A machinist locks the sliding quill of a tailstock by hand, by swinging a lever that turns a nut. Design the lever's arm; the nut is a separate mild steel hub.

- Hub: 21 mm across, turning on an M10 stud. It has a radial, flat-bottomed seat 8.1 mm across and 3 mm deep, its floor 7.5 mm from the stud's axis.
- The head's flat front lies 10.5 mm behind the seat's axis. The arm turns full circle in front of it when the hub is screwed on.
- Hand force: 100 N at about 60 mm from the stud's axis, in either direction.
- The hand end stands 30 to 40 mm forward of the seat's axis, so that knuckles clear the head.
- That end takes a standard ball knob with an M6 thread.
- It must never work loose from the hub.
- Wet with cutting fluid, among chips. Yearly need: 300.

A plain bent rod does this job. I use 8 mm S355, which fits the hub's seat, bends and welds readily, and needs no tooling of its own at 300 a year. It is welded into the seat so that it cannot loosen, and the two are zinc plated together afterwards, because welding would burn the zinc off.

From the seat the rod runs straight for 9 mm, turns 45 degrees on a 20 mm radius and continues for 42 mm. That puts its tip 60 mm out from the stud's axis and about 35 mm forward. The straight root passes the head with 6.5 mm to spare.

The last 11 mm is prepared for the knob: an M6 thread with a relief behind it, so that the knob can screw down to the 8 mm shoulder. The relief is 4.6 mm thick, and 100 N at the tip gives 100 × 11 / 9.6 = 115 N/mm² there. At the hub, bending and twist together come to about the same, a third of the steel's yield strength.

The part in CadQuery (millimetres):

```python
"""Lock lever. The arm lies along z, from the bend to the threaded tip."""

import math

import cadquery as cq

PITCH = {5: 0.8, 6: 1, 8: 1.25, 10: 1.5, 12: 1.75}  # ISO metric coarse
LEVER_D = 8
LEVER_ROOT = 9
LEVER_BEND = 45
LEVER_R = 20
LEVER_ARM = 42
TIP_THREAD, TIP_L = 6, 11  # takes a DIN 319 ball knob


def turned(profile):
    """A solid of revolution from (radius, z), listed along z."""
    return (
        cq.Workplane("XZ")
        .polyline([(0, profile[0][1]), *profile, (0, profile[-1][1])])
        .close()
        .revolve(360, (0, 0, 0), (0, 1, 0))
    )


def threaded_end(d, shoulder, tip):
    """Profile of a thread: relief, crest, chamfer."""
    root, relief = d / 2 - 0.7 * PITCH[d], shoulder + 2 * PITCH[d]
    return [(root, shoulder), (root, relief), (d / 2, relief), (d / 2, tip - 0.7 * PITCH[d]), (root, tip)]


def bend_point(angle):
    """Point (x, z) on the bend, at an angle from its start."""
    a = math.radians(angle)
    return LEVER_R * (1 - math.cos(a)), -LEVER_R * math.sin(a)


path = (
    cq.Workplane("XZ")
    .threePointArc(bend_point(LEVER_BEND / 2), bend_point(LEVER_BEND))
    .polarLine(LEVER_ROOT, LEVER_BEND - 90)
)
arm = turned([(LEVER_D / 2, 0), (LEVER_D / 2, LEVER_ARM - TIP_L), *threaded_end(TIP_THREAD, LEVER_ARM - TIP_L, LEVER_ARM)])
lever = cq.Workplane("XY").circle(LEVER_D / 2).sweep(path).union(arm)

result = lever
```
